- Purpose: the grip by which a user swings up the clear front door of a laboratory machine, with either hand.
- Datum: the front face of the door's plastic pane.
- Two tubular posts, 8 mm outside and 5 mm inside, stand square to the pane, 496 mm apart. They end 18 mm in front of it.
- An M4 screw comes through each post from behind the pane, and its tip is 24 mm in front of the pane.
- Normal pull is about 10 N. The worst case is a person leaning on the middle with 150 N.
- It is touched with gloves and wiped with 70% ethanol.
- Yearly number: 200.

With the posts 496 mm apart, leaning on the middle is the case that sizes the bar. A round bar of 10 mm sees 150 x 496 / 4 = 18,600 N mm, or 189 MPa. Annealed 304 stainless yields at about 205 MPa, so it holds, but with only 8% to spare, and polished stainless stands up to ethanol.

The bar is sawn to 510 mm, which leaves 7 mm beyond each post's axis. At each post a flat seat is sunk 2 mm into the back. At that depth the flat across the round bar is 8 mm wide, the same as the post, so the tube's end is fully supported. The ends of the seat also locate the post along the bar.

The M4 thread goes right through, as the bar is too thin for a useful blind hole. The screw engages 6 mm, or 1.5 diameters, and stops 2 mm short of the front. The gap to the pane is 16 mm: room for fingertips, not for a whole hand.

The part in build123d (millimetres):

```python
"""Handle. The origin is the middle of the bar's axis, x runs along the bar, and the pane's front face is at y = 21."""

import itertools
from build123d import *

HANDLE_L = 510
HANDLE_D = 10
POST_X = 248
X = Vector(1, 0, 0)
Y = Vector(0, 1, 0)
CUT = Mode.SUBTRACT


def grid(*axes):
    """Every combination of the given x, y and z values."""
    return list(itertools.product(*[a if hasattr(a, "__iter__") else [a] for a in axes]))


def facing(points, way, x_dir=None):
    """Places at these points, with their z along way."""
    return [Plane(p, x_dir=x_dir or (Y if way.X else X), z_dir=way).location for p in points]


def rounds(points, way, d, length, mode=Mode.ADD):
    with Locations(facing(points, way)):
        Cylinder(d / 2, length, align=(Align.CENTER, Align.CENTER, Align.MIN), mode=mode)


def holes(points, way, d, depth):
    rounds(points, way, d, depth, CUT)


with BuildPart() as bar:
    rounds([(-HANDLE_L / 2, 0, 0)], X, HANDLE_D, HANDLE_L)
    holes(grid((-POST_X, POST_X), HANDLE_D / 2, 0), -Y, 4, HANDLE_D)
    holes(grid((-POST_X, POST_X), HANDLE_D / 2, 0), -Y, 8.2, 2)

result = bar.part
```
